A locknut clamps two thrust bearings on the journal of a ball screw. The journal's thread stops short of the bearings, so something must pass the clamping force across the gap.

Datum: the rear face of the bearings' inner rings, measured rearward.

1. The journal is 25 mm across. Its M25 x 1.5 thread runs from 3 to 21 mm.
2. The locknut is 15 mm long and 38 mm across, and must sit wholly on thread.
3. The inner ring's face reaches from 25 to 36 mm diameter. The seal outside it must not be touched.
4. When the cylinder pulls, 30 kN passes through on top of the clamping force.
5. The clamping must not tilt the bearings.
6. The piece turns with the screw at up to 3,000 rpm. 900 a year are needed.

The gap fixes the length within narrow limits. Under 3 mm the locknut would run onto the plain journal, and over 6 mm it would run off the rear of its thread. I choose 5 mm.

An outside diameter of 32 mm stays on the inner ring, 2 mm inside its edge, so the seal is free. The bore is 25.1 mm and slides over the journal without force. It has a 0.5 mm chamfer at the bearing's end.

At that chamfered end the face measures π/4 x (32² - 26.1²) = 269 mm², so a 30 kN pull gives 111 MPa. C45 steel carries this with the clamping force added.

I turn it from bar and grind both faces parallel, since any wedge would tilt the inner rings. It is then blackened.

The part in CadQuery (millimetres):

```python
"""Spacer; z = 0 lies on the locknut's face, 5 mm behind the brief's datum, and z runs forward to the bearings."""

import cadquery as cq

EDGE = 0.5
SPIGOT_PLAY = 0.1
journal = 25  # ball screw
spacer = (32, 5)

(d, length), bore = spacer, journal + SPIGOT_PLAY

result = (
    cq.Workplane("XY")
    .circle(d / 2)
    .circle(bore / 2)
    .extrude(length)
    .faces(">Z")
    .edges(cq.selectors.RadiusNthSelector(0))
    .chamfer(EDGE)
)
```
